- In a pipette's tip ejector, this pinion rolls between a fixed rack and a moving one. It carries its axle half as far as the thumb moves, with twice the force.
- Datum: the pinion's axis. The racks' pitch lines lie 3.6 mm away on opposite sides.
- Rack teeth: module 0.6, 25° pressure angle, 0.75 mm deep below the pitch line. The fixed rack is glass-filled PBT, 4.2 mm wide; the moving one is PP, 4.4 mm wide.
- The axle is a fixed steel pin of 2 mm. Acetal cheeks 4.6 mm apart stand at both ends of the pinion.
- The thumb may push with 15 N, so each rack gives 15 N and the axle takes 30 N.
- The moving rack travels 10 mm and the axle 5 mm.
- Room temperature, inside the housing. 50,000 a year.

The racks leave 7.2 mm between pitch lines, which is twelve teeth of module 0.6. At 25° a pinion needs 2 / sin² 25° = 11.2 teeth to avoid undercut, so twelve keep their full roots.

It is injection moulded in PA6, a different plastic from both racks and from the cheeks.

- **Width:** 4.2 mm, the full width of the fixed rack, with 0.4 mm of end play between the cheeks.
- **Bore:** 2.16 mm, so it turns freely on the pin. The pressure there is 30 N / (2 × 4.2 mm²) = 3.6 MPa.
- **Teeth:** 8.4 mm across the tips, which leaves 0.15 mm to the bottom of the racks. If one tooth takes 15 N at its tip, its 0.86 mm root bends at 6 × 15 × 1.35 / (4.2 × 0.86²) = 39 MPa. That must be tested with moist nylon.
- **Gate:** it sits in a ring-shaped pocket 0.6 mm deep in one end, so its stub cannot rub on a cheek.

The model, in CadQuery:

```python
"""Ejector pinion."""

import math
import cadquery as cq

PRESSURE_ANGLE, BACKLASH = 25, 0.07
EJECT_MODULE = 0.6
EJECT_TEETH = 12
AXLE_D = 2
RACK_W = 4.2
PINION_R = EJECT_MODULE * EJECT_TEETH / 2


def polar(r, angle):
    return r * math.cos(math.radians(angle)), r * math.sin(math.radians(angle))


def involute_tooth(module, count, root, tip, width):
    """One involute tooth on the x axis, rising from the workplane at the pinion's low end."""
    pitch = module * count / 2
    base = pitch * math.cos(math.radians(PRESSURE_ANGLE))
    roll = lambda r: math.sqrt(max(r / base, 1) ** 2 - 1) - math.acos(min(base / r, 1))
    half = lambda r: math.degrees((math.pi * module / 2 - BACKLASH) / 2 / pitch + roll(pitch) - roll(r))
    radii = max(base, root), (max(base, root) + tip) / 2, tip
    lower, upper = [[polar(r, s * half(r)) for r in radii] for s in (-1, 1)]
    return (
        cq.Workplane("XY", origin=(0, 0, -width / 2))
        .moveTo(*polar(root - 0.2, -half(radii[0])))
        .lineTo(*lower[0])
        .threePointArc(lower[1], lower[2])
        .lineTo(*upper[2])
        .threePointArc(upper[1], upper[0])
        .lineTo(*polar(root - 0.2, half(radii[0])))
        .close()
        .extrude(width)
    )


root = PINION_R - 1.25 * EJECT_MODULE
bottom = cq.Workplane("XY", origin=(0, 0, -RACK_W / 2))

pinion = bottom.circle(root).circle(AXLE_D / 2 + 0.08).extrude(RACK_W)
tooth = involute_tooth(EJECT_MODULE, EJECT_TEETH, root, PINION_R + EJECT_MODULE, RACK_W)
for k in range(EJECT_TEETH):
    pinion = pinion.union(tooth.rotate((0, 0, 0), (0, 0, 1), k * 360 / EJECT_TEETH))

# pocket for the gate
pocket = cq.Workplane("XY", origin=(0, 0, -RACK_W / 2)).circle(2.6).circle(1.5).extrude(0.6)
result = pinion.cut(pocket)
```
